Design the plate that carries the inboard end of a robot's wheel drive. Datum: axle centre on the inboard face; u along the robot, v up, w outboard.

- Flange bearing for a 20 mm axle: M10 at u ±45.
- Gear motor: 45 mm pilot at (-61.4, 78.6), four M6 on a 64 mm circle.
- Second motor's bracket: M6 at (79.4, 56.6) and (79.4, 100.6).
- Chain tensioner: M8 at (-75.6, 22.3), moving 10 mm toward and 2 mm away from a strand that lies at 115° to u.
- Deck mounts: M4 at u ±84, w 23, seated at v 124.
- Steel base tubes, 25.4 wide: tops at v -98.6, u ±104.3.
- Steel post at one end: inner face at w 38.
- A driver must pass at u ±107.5, v -30.

The chain pulls 1.65 kN at w 20; motor torque is 37.5 N m. One pattern must serve both sides, turned half round. Stay within u ±118. Two a year.

Everything sits in one plane except the deck mounts and the post, so this is a laser-cut plate with one fold. I choose 2.66 mm S355, which welds to tubes and post. Motor torque puts 37.5 / (4 × 0.032) = 293 N on each screw, only 18 MPa on the hole's edge.

The chain pulls 20 mm outboard and tries to twist the plate. A flange along the top stiffens it, carries the deck mounts and reaches the post at w = 38. Four 20 mm holes in it let the chain be oiled from above.

Below, a large arched opening leaves a 50 mm leg at each end, standing on the tubes. Round windows of 66, 36 and 24 mm save more weight.

The tensioner gets a 9 mm slot with 12 mm of travel, square to the strand. Driver holes at both ends let the same piece serve left and right.

The model, in OpenSCAD:

```openscad
// Inner plate. Carries the inner bearing, one gear motor and the other's tail; the origin is the axle.

$fn = 96;
eps = 0.01;

BASE = 25.4;
CAGE = 19.05;  // square steel tube of posts and roof
PLATE = 2.66;
CLEAR = [[4, 4.5], [6, 6.6], [8, 9], [10, 11]];  // clearance holes

BASE_Z = 26;  // ground clearance
BASE_TOP = BASE_Z + BASE;
CAGE_X = 197;
CAGE_REAR = 117;
REAR_POST_Y = CAGE_REAR - CAGE / 2;
FOOT_BOLT_Z = 120;
TYRE_D = 300;
AXLE_Z = TYRE_D / 2;
INNER_X = 140;
// the inner plate's flange stiffens it, carries the deck and reaches the rear post
INNER_TOP = 274;
INNER_LEG = 50;
FLANGE_R = 4;
FLANGE_OUT = CAGE_X - CAGE;
INNER_WINDOWS = [[18, 78, 66], [84, 12, 36], [-92, -68, 24], [92, -68, 24]];  // u, v, diameter
FLANGE_HOLE = 20;
FLANGE_HOLE_Y = [-50, -17, 17, 50];
UNIT_BOLTS = 90;
UNIT_HOLE = 36;
CHAIN_PITCH = 9.525;
CHAIN_H = 8.26;
BIG_TEETH = 30;
SMALL_TEETH = 15;
BIG_R = CHAIN_PITCH / 2 / sin(180 / BIG_TEETH);
SMALL_R = CHAIN_PITCH / 2 / sin(180 / SMALL_TEETH);
CHAIN_C = 99.8;
CHAIN_ANGLE = 128;
CHAIN_SLOPE = asin((BIG_R - SMALL_R) / CHAIN_C);
MOTOR_AT = CHAIN_C * [cos(CHAIN_ANGLE), sin(CHAIN_ANGLE)];  // gear motor from the axle: u, v
GEAR_PILOT = 45;
GEAR_PCD = 64;
TENSIONER_D = 19;
// its travel toward and away from the chain, and its place along it
TENSIONER_SLOT = [-10, 2];
TENSIONER_ALONG = 52;
TAIL_REACH = 54;
TAIL_BOLT = 36;
TAIL_BOLTS = 44;
TAIL_Y = -MOTOR_AT[0] + TAIL_REACH;
MOUNT_X = 163;
MOUNT_Y = 84;
SIDES = [-1, 1];

foot = BASE_TOP - AXLE_Z;
top = INNER_TOP - AXLE_Z - PLATE / 2;

function arc(centre, r, from, to, steps = 24) =
    [for (k = [0:steps]) let (a = from + (to - from) * k / steps) centre + r * [cos(a), sin(a)]];

// The section of the bent sheet: the plate lies along x, the flange stands along y.
module folded_section() {
    outside = FLANGE_R + PLATE;
    centre = [top + PLATE / 2 - outside, outside];
    polygon(concat(
        [[foot, 0]],
        arc(centre, outside, -90, 0),
        [[top + PLATE / 2, FLANGE_OUT - INNER_X], [top - PLATE / 2, FLANGE_OUT - INNER_X]],
        arc(centre, FLANGE_R, 0, -90),
        [[foot, PLATE]]
    ));
}

module plate_openings() {
    translate([0, foot])  // leaves a leg at each end
        offset(r = 40)
            square([2 * (CAGE_REAR - INNER_LEG) - 80, 124 - 80], center = true);

    circle(d = UNIT_HOLE);
    for (side = SIDES)
        translate([side * UNIT_BOLTS / 2, 0])
            circle(d = lookup(10, CLEAR));

    translate(MOTOR_AT) {
        circle(r = GEAR_PILOT / 2 + 0.1);
        for (a = [45:90:315])
            rotate(a)
                translate([GEAR_PCD / 2, 0])
                    circle(d = lookup(6, CLEAR));
    }
    for (side = SIDES)
        translate([TAIL_Y - TAIL_BOLT, MOTOR_AT[1] + side * TAIL_BOLTS / 2])
            circle(d = lookup(6, CLEAR));

    rotate(CHAIN_ANGLE - CHAIN_SLOPE)
        translate([TENSIONER_ALONG, BIG_R + (CHAIN_H + TENSIONER_D) / 2])
            rotate(90)
                hull()
                    for (u = TENSIONER_SLOT)
                        translate([u, 0])
                            circle(d = lookup(8, CLEAR));

    for (w = INNER_WINDOWS)  // save weight
        translate([w[0], w[1]])
            circle(d = w[2]);
    for (side = SIDES)  // a driver reaches a screw in the post
        translate([side * REAR_POST_Y, FOOT_BOLT_Z - AXLE_Z])
            circle(d = lookup(8, CLEAR));
}

module flange_hole(x, d) {
    translate([x, top, MOUNT_X - INNER_X])
        rotate([-90, 0, 0])
            cylinder(d = d, h = 2 * PLATE, center = true);
}

difference() {
    rotate([90, 0, 90])
        linear_extrude(height = 2 * CAGE_REAR, center = true)
            folded_section();

    translate([0, 0, -eps])
        linear_extrude(height = PLATE + 2 * eps)
            plate_openings();

    for (side = SIDES)
        flange_hole(side * MOUNT_Y, lookup(4, CLEAR));
    for (y = FLANGE_HOLE_Y)  // the chain is oiled through these
        flange_hole(y, FLANGE_HOLE);
}
```
